Close the electronics tray on the shank of a powered leg. Places are from the ankle axis, x rearward and y up; heights are outward from the tray's rim.

The tray's outline runs from x −65 to 83 and y 27 to 182, with a round end about (49, 148) over a motor. The motor's rotor, 60 mm across, turns 1 mm below the rim, inside a round wall of 31.5 mm inner radius that carries the lid. Five M3 inserts lie at (−58, 173), (14, 173), (−42, 33), (29, 33) and (28, 104).

These must be reached through the lid:
- power and sensor plugs, x −55 to 11, y 122 to 156
- a cable between two boards, at x −22, y 73 to 89
- a signal socket with a 6 mm bush at (−40, 61)
- a stop button with a 10 mm cap at (12, 74), which ends at height 4 and must not be pressed by a knock

Two battery wires pass (−6, 98) at height 27. A tug of 30 N on them must not reach their plug. Five a year, indoors.

The lid is a 2 mm plate with the tray's own outline, but a guard, a post and two thicker places grow out of it. Sintered PA12 makes all that in one piece, insulates, and needs no tool for five a year.

Over the rotor 2 mm is too thin. With 1700 MPa for the nylon's modulus, a push of 1700 × 2³ × 1/(0.5 × 31.5²) = 27 N in the middle of the round end bends such a plate by 1 mm, onto the turning rotor. The round end therefore grows outward to 4 mm, which takes eight times the push, about 220 N. The motor's Hall leads are taped to it at (34, 134), so the wiring's designer is asked to lay them 2 mm further out there.

One window of 74 × 52 mm serves the plugs and a second of 18 × 28 the cable between the boards. Round holes of 7 and 11.5 mm clear the signal socket and the button.

A closed ring stands round the button, 18 mm inside and 3 mm thick, so a fingertip fits in it. It ends at height 8, 4 mm above the cap, and takes a knock from a flat surface or a straight edge first. Two ribs beside the button don't stop an upright edge, such as a table leg's: it passes between them and pushes the cap in by 2 mm, down to the plate.

The battery wires are tied to a post 26 mm long, 11 × 4 mm in section, with an eye of 5.5 × 3 near its end. A tug of 30 N acts 24 mm from its root: 720/(11 × 4²/6) = 25 MPa, against about 45 for the nylon. A 2 mm fillet eases the root. A 2 mm plate there is weaker than the post: the tug acts 25 mm from it, half of the moment goes each way, and across the fillet's 15 mm it bears 375/(15 × 2²/6) = 38 MPa, with a window only 1.5 mm from the post. That is too near 45 for a tug that comes again and again. The plate is therefore 3 mm thick for 10 mm round the post, up to the window's edge, and bears 360/(15 × 3²/6) = 16 MPa.

The lid doesn't shield the ankle's encoder. That board spans x −19 to 19, so a tab with an inward lip at the lower front edge, x −42 to −18, shields nothing and is left off. The board lies 12 mm further in than the rim, where a flat surface meets the lid first. A level edge, such as a step's, can still pass below the lid and strike it, so before the leg is worn the board must have a cover of its own. It is asked of the board's designer, over the board's whole 38 × 34 mm and no further out than the rim.

CAD program (build123d, mm):

```python
"""Carrier lid. The origin is on the ankle axis; the tray's rim lies at z = -16, and outward is toward -z."""

import math
from build123d import *

def polar(radius, angle, centre=(0, 0)):
    return centre[0] + radius * math.cos(math.radians(angle)), centre[1] + radius * math.sin(math.radians(angle))


def bearing_of(a, b):
    return math.degrees(math.atan2(b[1] - a[1], b[0] - a[0]))


def arcs_of(circles):
    """Where a band, laid anticlockwise round circles (x, y, r), meets each and how far it turns there. A negative r lies outside the band."""
    normals = [bearing_of(a, b) - math.degrees(math.acos(round((a[2] - b[2]) / math.dist(a[:2], b[:2]), 11))) for a, b in zip(circles, circles[1:] + circles[:1])]
    return [(start, (end - start) % 360 if circle[2] > 0 else -((start - end) % 360)) for circle, start, end in zip(circles, normals[-1:] + normals, normals)]


ANKLE_MOTOR = (49, 148)
FLAT_MOTOR_D = 60
CARRIER_RIM, LID_T, CARRIER_WALL, CARRIER_TOP, CARRIER_STEP, CARRIER_BOTTOM, CARRIER_FRONT = -16, 2, 2, 178.5, 120, 27, -62
CARRIER_REAR, GUARD_R = 36, FLAT_MOTOR_D / 2 + 1.5 + CARRIER_WALL
LID_SCREWS = [(-58, 173), (14, 173), (-42, 33), (29, 33), (28, 104)]
WINDOWS = [(-22, 139, 74, 52), (-22, 80, 18, 28)]  # middle and size of the openings for the plugs
JACK = (-40, 61)
JACK_BUSH = (6, 17)
SWITCH = (12, 74)
BUTTON_CAP, BUTTON_GUARD, BUTTON_ROOM = (10, 2.5), (3, 6), 18  # the guard's wall and height, and the room inside it
TIE_POST, TIE_POST_SIZE, TIE_POST_L, TIE_EYE = (-6, 93), (11, 4), 26, (5.5, 3)  # its place from front to back
TIE_PAD, ROTOR_LID_T = (10, 3), 4  # reach and thickness of the plate round the post, and its thickness over the rotor


def level(z):
    return Plane.XY.offset(z)


def wrap(*wheels):
    """The face inside a band laid anticlockwise round circles (x, y, r). A negative r lies outside the band; a plain number is a hollow blend between its neighbours."""
    circles = []
    for k, wheel in enumerate(wheels):
        if not isinstance(wheel, tuple):
            (ax, ay, ar), (bx, by, br) = wheels[k - 1], wheels[(k + 1) % len(wheels)]
            d, a, b = math.hypot(bx - ax, by - ay), ar + wheel, br + wheel
            wheel = (*polar(a, math.degrees(math.atan2(by - ay, bx - ax) - math.acos((a * a + d * d - b * b) / (2 * a * d))), (ax, ay)), -wheel)
        circles.append(wheel)
    edges = []
    for a, b, (start, turned) in zip(circles, circles[1:] + circles[:1], arcs_of(circles)):
        end = start + turned
        if a[2]:
            edges.append(Edge.make_three_point_arc(*(polar(a[2], start + turned * share, a) for share in (0, 0.5, 1))))
        if math.dist(polar(a[2], end, a), polar(b[2], end, b)) > 1e-4:
            edges.append(Edge.make_line(polar(a[2], end, a), polar(b[2], end, b)))
    return Face(Wire(edges))


def holes(points, d, mouth, end, lead=0.0, plane=Plane.XY):
    """Holes from the level of their mouth to that of their end, with a 45 degree lead-in or countersink."""
    way, seat = (0, 0, 0) if end > mouth else (180, 0, 0), (Align.CENTER, Align.CENTER, Align.MIN)
    with Locations(*[plane.location * Location((x, y, mouth), way) for x, y in points]):
        Cylinder(d / 2, abs(end - mouth), align=seat, mode=Mode.SUBTRACT)
        if lead:
            Cone(d / 2 + lead, d / 2, lead, align=seat, mode=Mode.SUBTRACT)


def carrier_outline(inset=0):
    front = CARRIER_FRONT
    return wrap((front + 3, CARRIER_TOP - 6, 6 - inset), (front, CARRIER_STEP + 3, 3 - inset), (front - 1, CARRIER_STEP - 1.5, -1 - inset), (front + 4, 47, 4 - inset),
                (front + 19, CARRIER_BOTTOM + 5, 5 - inset), (CARRIER_REAR - 7, CARRIER_BOTTOM + 7, 7 - inset), (CARRIER_REAR + 12, 100, -12 - inset), (*ANKLE_MOTOR, GUARD_R - inset),
                10 + inset, (18, CARRIER_TOP - 6, 6 - inset))


with BuildPart() as lid:
    with BuildSketch(level(CARRIER_RIM - LID_T)):
        add(carrier_outline())
        for x, y, width, height in WINDOWS:
            with Locations((x, y)):
                RectangleRounded(width, height, 4, mode=Mode.SUBTRACT)
    extrude(amount=LID_T)
    with BuildSketch(level(CARRIER_RIM - LID_T)):  # thicker over the motor, so that a push doesn't bend it onto the rotor
        with Locations(ANKLE_MOTOR):
            Circle(GUARD_R - CARRIER_WALL / 2)
    extrude(amount=LID_T - ROTOR_LID_T)
    with BuildSketch(level(CARRIER_RIM - LID_T)):  # ring that keeps knocks off the stop button
        with Locations(SWITCH):
            Circle(BUTTON_ROOM / 2 + BUTTON_GUARD[0])
            Circle(BUTTON_ROOM / 2, mode=Mode.SUBTRACT)
    extrude(amount=-BUTTON_GUARD[1])
    with BuildSketch(level(CARRIER_RIM - LID_T)):  # thicker round the post's root, but clear of the window beside it
        with Locations(TIE_POST):
            RectangleRounded(*[side + 2 * TIE_PAD[0] for side in TIE_POST_SIZE], TIE_PAD[0] + 1.5)
        with Locations(WINDOWS[1][:2]):
            RectangleRounded(*WINDOWS[1][2:], 4, mode=Mode.SUBTRACT)
    extrude(amount=LID_T - TIE_PAD[1])
    with BuildSketch(level(CARRIER_RIM - TIE_PAD[1])):  # the battery's lead is tied to the eye of this post, which takes a pull off its plug
        with Locations(TIE_POST):
            RectangleRounded(*TIE_POST_SIZE, 1.5)
    extrude(amount=-TIE_POST_L)
    fillet(lid.edges(Select.LAST).group_by(Axis.Z)[-1], 2)
    with BuildSketch(Plane.XZ.offset(-TIE_POST[1])):
        with Locations((TIE_POST[0], CARRIER_RIM - TIE_PAD[1] - TIE_POST_L + 1.5 * TIE_EYE[1])):
            RectangleRounded(*TIE_EYE, 0.5)
    extrude(amount=TIE_POST_SIZE[1], both=True, mode=Mode.SUBTRACT)
    for points, d in ((LID_SCREWS, 3.4), ([JACK], JACK_BUSH[0] + 1), ([SWITCH], BUTTON_CAP[0] + 1.5)):
        holes(points, d, CARRIER_RIM, CARRIER_RIM - LID_T)

result = lid.part
```
